- Job: the screw that presses a table clamp's foot against the underside of the table. Turned by hand.
- Datum: the face where the spindle pushes on the foot.
- Foot: 7 mm bore through a 5 mm web, then a recess 24 mm across and 4 mm deep toward the table. It must swivel freely, stay on, and nothing may stand out of the recess.
- Threaded bush in the clamp's jaw: M10 × 1.5, 10 mm long. Travel needed: 49 mm.
- Hand knob: 8 mm bore, 15 mm deep, with a 3 mm cross hole 6 mm from its face.
- Thrust 1.4 kN, for a moment 2.5 kN.
- Indoors, wiped down. 800 a year.

The thread length follows from the travel: 49 mm plus the 10 mm bush makes 59 mm. I turn it from free-cutting steel bar and zinc it against damp wipes.

The thrust goes through the shoulder between the M10 end and a 6.9 mm spigot. Counted only out to the thread's root at 8.2 mm, that ring has about 14 mm², so 2.5 kN gives some 180 MPa, which bright bar takes. The spigot turns in the foot's 7 mm bore and carries no thrust. A groove for an E-clip starts 5.2 mm up, 0.2 mm beyond the web, so the foot is held but free to swivel. The spigot ends at 8 mm, inside the 9 mm deep foot.

At the other end a 7.98 mm journal, 14 mm long, enters the knob's 15 mm bore without bottoming, and the knob's face seats on the end of the thread. A cross hole of 2.97 mm, 6 mm from that face, grips a 3 mm pin that carries the hand torque.

The model, in build123d:

```python
"""Clamp spindle."""

from build123d import *

SLIP = 0.01
CHAMFER = 0.4
PIN_TIGHT = 0.03
CLAMP_T = 6
CLAMP_H = 86
PAD_T, TABLE_T, TABLE_MIN = 2, 25, 8
SPINDLE_D = 10
SPIGOT_D = 7
SPIGOT_L = 8
CLIP_GROOVE_D = 5
CLIP_T = 0.7
FOOT_H = 9
FOOT_WEB = 5
KNOB_BORE = 8
KNOB_BORE_L = 15
KNOB_PIN = (3, 14, 6)
FOOT_Z = -CLAMP_T - 2 * PAD_T - TABLE_T - FOOT_H
KNOB_Z = -CLAMP_H - (TABLE_T - TABLE_MIN)
END_PLAY = 0.2


def turned(profile):
    """A round piece about Z from its (radius, z) outline."""
    with BuildPart() as piece:
        with BuildSketch(Plane.XZ):
            Polygon(*profile, align=None)
        revolve(axis=Axis.Z)
    return piece.part


def stepped(steps, ends=(CHAMFER, CHAMFER)):
    """The outside of a shaft as (radius, z), from (diameter, from, to) steps, with chamfered ends."""
    points = [(d / 2, z) for d, z0, z1 in steps for z in (z0, z1)]
    (r0, z0), (r1, z1) = points[0], points[-1]
    return [(r0 - ends[0], z0), (r0, z0 + ends[0]), *points[1:-1], (r1, z1 - ends[1]), (r1 - ends[1], z1)]


def shaft(outside, bore=0):
    return turned([(bore / 2, outside[0][1]), *outside, (bore / 2, outside[-1][1])])


SPINDLE_THREAD_L = FOOT_Z - KNOB_Z
CLIP_Z = FOOT_WEB + END_PLAY
SPINDLE = stepped([(KNOB_BORE - 2 * SLIP, 1 - SPINDLE_THREAD_L - KNOB_BORE_L, -SPINDLE_THREAD_L), (SPINDLE_D, -SPINDLE_THREAD_L, 0), (SPIGOT_D - 0.1, 0, SPIGOT_L)])

with BuildPart() as spindle:
    add(shaft(SPINDLE))
    with BuildSketch(Plane.XY.offset(CLIP_Z)):  # groove for DIN 6799 5
        Circle(SPIGOT_D)
        Circle(CLIP_GROOVE_D / 2, mode=Mode.SUBTRACT)
    extrude(amount=CLIP_T + 0.1, mode=Mode.SUBTRACT)
    with Locations((0, 0, -SPINDLE_THREAD_L - KNOB_PIN[2])):
        Cylinder((KNOB_PIN[0] - PIN_TIGHT) / 2, 2 * SPINDLE_D, rotation=(90, 0, 0), mode=Mode.SUBTRACT)

result = spindle.part
```
